A mower's hood is 1.5 mm sheet with a large opening, and two of these stiffeners, one each side, keep its rear part from bending at the knee. Measured to the rear from the knee and outward from the centre plane, each meets a 3 mm front stiffener at (0, 226); the hood's underside curves with a 500 mm radius for the first 89 mm, then rises straight at 4°. A mesh collar reaches out to 194 mm as far as 178 mm back, and fixed rest tabs reach in to 236 mm at about 150 mm back and to 182 mm at about 434 mm back. A 3 mm plastic cowl covers the opening and is fixed to the hood on each side, 263 and 530 mm back. A hand may push with 100 N at the hood's rear edge, 568 mm back, shared by the pair; 600 are needed a year.

The push bends each side of the hood with 100 × 568 / 2 = 28 N m at the knee. A strip on edge is the lightest answer, and the laser can cut its upper edge to the hood's exact curve, so it needs no forming.

I take 3.04 mm S235, which welds to the thin hood and butts against the front stiffener at equal thickness. At 22 mm height the section modulus is 245 mm³, so the stress is 116 MPa even if the sheet gives no help.

The lower edge is straight from end to end. Because the upper edge bulges, the strip grows to about 28 mm near the end of the curve. In plan it runs inward from 226 to 206 mm, between collar and rest tab, and it stops 348 mm back, ahead of the second tab. Behind its end the sheet beside the opening, 69 mm wide, has a section modulus of only 27 mm³, and 50 N on 220 mm would crease it at about 410 MPa. There the cowl must carry the push: its side walls are over 60 mm high where they bend most, at least 1800 mm³ each, and see 50 × 305 / 1800 = 8.5 MPa.

The model, in FreeCAD:

```python
"""Rear rib, lying on its side: x runs back along it from the knee, y is the height above the ground, z the thickness.

The constants are in the mower's axes: x from the centre plane, y to the rear with the knee at -238, z up from the ground.
"""

import math
import FreeCAD as App
import Part
from FreeCAD import Vector

SKIN = 1.52
THIN = 3.04
KNEE_R = 500
HOOD_KNEE = Vector(0, -238, 553)
HOOD_PITCH = (24.2, 4)
RIB_LINE = [(76, -522), (226, HOOD_KNEE.y), (206, 110)]
RIB_HIGH = 22


def sloping(pitch):
    """The normal of a face that rises to the rear by pitch."""
    a = math.radians(pitch)
    return Vector(0, -math.sin(a), math.cos(a))


HOOD_FRONT, HOOD_TOP = (sloping(pitch) for pitch in HOOD_PITCH)
KNEE_AXIS = HOOD_KNEE - (HOOD_FRONT + HOOD_TOP) * ((SKIN + KNEE_R) / (1 + HOOD_FRONT.dot(HOOD_TOP)))
KNEE_ENDS = [(KNEE_AXIS + normal * KNEE_R).y for normal in (HOOD_FRONT, HOOD_TOP)]


def under_hood(y):
    if KNEE_ENDS[0] < y < KNEE_ENDS[1]:
        return KNEE_AXIS.z + math.sqrt(KNEE_R**2 - (y - KNEE_AXIS.y) ** 2)
    normal = HOOD_FRONT if y < KNEE_AXIS.y else HOOD_TOP
    return HOOD_KNEE.z - (SKIN + normal.y * (y - HOOD_KNEE.y)) / normal.z


k = 1

a, b = RIB_LINE[k], RIB_LINE[k + 1]
length = math.hypot(b[0] - a[0], b[1] - a[1])
along_x, along_y = (b[0] - a[0]) / length, (b[1] - a[1]) / length
far = RIB_LINE[2 * k][1]
knee = HOOD_KNEE.y + (2 * k - 1) * THIN / 8
top = [Vector((y - a[1]) / along_y, under_hood(y - abs(along_x) * THIN / 2), -THIN / 2)
       for y in (far, KNEE_ENDS[k], (KNEE_ENDS[k] + knee) / 2, knee)]
low = Vector(0, -RIB_HIGH, 0)

arc = Part.Arc(*top[1:]).toShape()
lines = Part.makePolygon([top[-1], top[-1] + low, top[0] + low, top[0], top[1]])
profile = Part.Face(Part.Wire([arc] + lines.Edges))

result = profile.extrude(Vector(0, 0, THIN))
Part.show(result)
```
